- Stops an encoder's body from turning, while the encoder's shaft is fixed rigidly in a motor shaft.
- The motor shaft runs out by up to 0.02 mm. The encoder's body must follow, and its bearings should see no more than 3 N from this.
- Turning play or softness would show up as position error.
- Datum: the motor axis. Housing side: two M2.5 threads at 21.5 mm, left and right. Encoder side: two M2.5 threads at 13 mm, above and below.
- The encoder's 8 mm shaft turns in the middle.
- The round room is 49 mm across.
- Quantity: 20,000 a year.

The part must be soft sideways in two directions and stiff in rotation. A flat sheet of hard 301 stainless, 0.3 mm thick, does this without joints or play, and stamping makes it in one go.

A stiff diagonal cross joins the corners of a frame of four leaves, each 0.6 mm wide. The screw lugs sit in the middle of the leaves: two for the housing, two for the encoder. One pair of leaves bends for run-out across, the other for run-out up and down. Torque pulls along the leaves, where they are stiff.

The shorter pair has about 8.3 mm free on each side of its lug. Four such lengths give 12EI/L³ × 4 = 86 N/mm, or 1.7 N at 0.02 mm. The longer pair is softer.

A 10 mm hole clears the encoder's shaft by 1 mm all round. Inner corners are rounded by 0.5 mm, since the leaves flex at every turn.

The part in FreeCAD (millimetres):

```python
"""Encoder coupling."""

import math
import FreeCAD as App
import Part
from FreeCAD import Vector

M25 = (2.5, 0.45, 2.9)
ROOT_R = 0.5
ENCODER_PITCH = 26
COUPLING_T = 0.3
COUPLING_PITCH = 43
LUG_W = 5.4
LEAF_SPAN, LEAF_W, SPOKE_W, COUPLING_HUB_D, COUPLING_BORE = 37, 0.6, 2.5, 17.6, 10

Z = Vector(0, 0, 1)


def plate(length, width):
    """A rectangle of the sheet, centred on the origin."""
    return Part.makeBox(length, width, COUPLING_T, Vector(-length / 2, -width / 2, 0))


def housing_lug():
    """The lug on the +x leaf, with a round end."""
    x0, x1, r = LEAF_SPAN / 2, COUPLING_PITCH / 2, LUG_W / 2
    outline = Part.Wire([
        Part.LineSegment(Vector(x0, -r, 0), Vector(x1, -r, 0)).toShape(),
        Part.Arc(Vector(x1, -r, 0), Vector(x1 + r, 0, 0), Vector(x1, r, 0)).toShape(),
        Part.LineSegment(Vector(x1, r, 0), Vector(x0, r, 0)).toShape(),
        Part.LineSegment(Vector(x0, r, 0), Vector(x0, -r, 0)).toShape(),
    ])
    return Part.Face(outline).extrude(Vector(0, 0, COUPLING_T))


def coupling_sheet():
    """A stiff cross with a slender leaf along each side, and a lug in the middle of each leaf: two for the housing, two for the encoder.

    One pair of leaves gives way to run-out in x, the other in y; torque only pulls along them.
    """
    outside, diagonal = (LEAF_SPAN + LEAF_W, ENCODER_PITCH + LEAF_W), math.degrees(math.atan2(ENCODER_PITCH, LEAF_SPAN))
    # the hub is turned so that its seam lies inside a spoke
    hub = Part.makeCylinder(COUPLING_HUB_D / 2, COUPLING_T).rotated(Vector(), Z, diagonal)
    spokes = [plate(2 * LEAF_SPAN, SPOKE_W).rotated(Vector(), Z, k * diagonal) for k in (1, -1)]
    cross = hub.multiFuse(spokes).common(plate(*outside))
    leaves = plate(*outside).cut(plate(LEAF_SPAN - LEAF_W, ENCODER_PITCH - LEAF_W))
    lugs = [housing_lug(), housing_lug().rotated(Vector(), Z, 180)]
    lugs += [Part.makeCylinder(LUG_W / 2, COUPLING_T, Vector(0, k * ENCODER_PITCH / 2, 0)) for k in (1, -1)]
    sheet = cross.multiFuse([leaves] + lugs).removeSplitter()

    # upright edges at the roots and the outer corners
    corners = []
    for e in sheet.Edges:
        c = e.CenterOfMass
        if abs(c.z - COUPLING_T / 2) < 0.01 and 1 < abs(c.x) < outside[0] / 2 + 0.1 and abs(c.y) > 1:
            corners.append(e)
    sheet = sheet.makeFillet(ROOT_R, corners)
    return sheet.cut(Part.makeCylinder(COUPLING_BORE / 2, COUPLING_T + 2, Vector(0, 0, -1)))


def coupling_holes():
    return [(k * COUPLING_PITCH / 2, 0) for k in (1, -1)] + [(0, k * ENCODER_PITCH / 2) for k in (1, -1)]


coupling = coupling_sheet()
for x, y in coupling_holes():
    coupling = coupling.cut(Part.makeCylinder(M25[2] / 2, COUPLING_T + 2, Vector(x, y, -1)))

result = coupling
Part.show(result)
```
